The motor driver chip in a closed robot joint has no moving air to cool it. Its heat must go over the edge of its circuit board into the aluminium housing.

Measure along the board from the chip's middle, outward, and up from the housing's floor.
- The chip gives off up to 10 W. The bridge may add 40 K at most.
- A gap pad of 16 x 11 mm lies on the chip, its long side outward. Pressed to 0.7 mm, its top is at 20.8 mm; it conducts 5 W/m K.
- Within the bridge's width, the board reaches up to 14.4 mm outward.
- The housing has two M3 threads, 22.5 mm out and 10 mm apart.
- A round cover closes the joint 73 mm from the ball's centre, which is level with the housing's floor. The chip's middle is 34 mm out from that centre and 9 mm to the side.
- Quantity: 20 a year.

Heat has to travel up, over the board's edge and down again, so the piece is an upside-down L. It is milled from a 6061 block. Its foot and chip face are cut in one set-up, because the step between them sets how far the pad is pressed.

The arm is 18 mm wide and 6 mm thick. It ends 8 mm behind the chip's middle, just where the pad ends. The foot starts at 17 mm, 2.6 mm clear of the board's edge, and is 11 mm thick and 20.8 mm tall.

The path adds up like this:
- pad: 0.7 mm over 16 x 11 mm, 0.8 K/W
- arm: 22.5 mm through 108 mm², 1.25 K/W
- foot: 20.8 mm through about 180 mm², 0.7 K/W

That is about 2.7 K/W, or 27 K at 10 W, and leaves 13 K for the joint under the foot. Two M3 screws pass right through the foot and press it down, with their heads sunk 3.5 mm.

The part in CadQuery (millimetres):

```python
"""Heat bridge. Leads the driver chip's heat over the board's edge into the ball's housing, with about 2.7 K/W, not counting the joint under its foot.
It lies on its back: x runs outward from the chip's middle, and z down from the bridge's top, which is 26.8 above the housing's floor."""

import cadquery as cq

board_z = 15
BOARD_T = 1.6
DRIVER_H, THERMAL_PAD = 3.5, (16, 11, 0.7)  # the bridge chip's package, JEDEC MO-166
x0, foot_x, x1, w, t, screws = -8, 17, 28, 18, 6, 10  # lengths from the chip's middle, outward
CLEAR = {3: 3.4}
z = board_z + BOARD_T + DRIVER_H + THERMAL_PAD[2]

bridge = (
    cq.Workplane("XY")
    .box(x1 - x0, w, t + z, centered=(False, True, False))
    .translate((x0, 0, 0))
    .edges("|Z")
    .fillet(2)
)
bridge = bridge.cut(
    cq.Workplane("XY")
    .box(foot_x - x0, 2 * w, z, centered=(False, True, False))
    .translate((x0, 0, t))
)
bridge = (
    bridge.faces("<Z")
    .workplane(origin=((foot_x + x1) / 2, 0, 0))
    .pushPoints([(0, k * screws / 2) for k in (-1, 1)])
    .cboreHole(CLEAR[3], 6, 3.5)
)

result = bridge
```
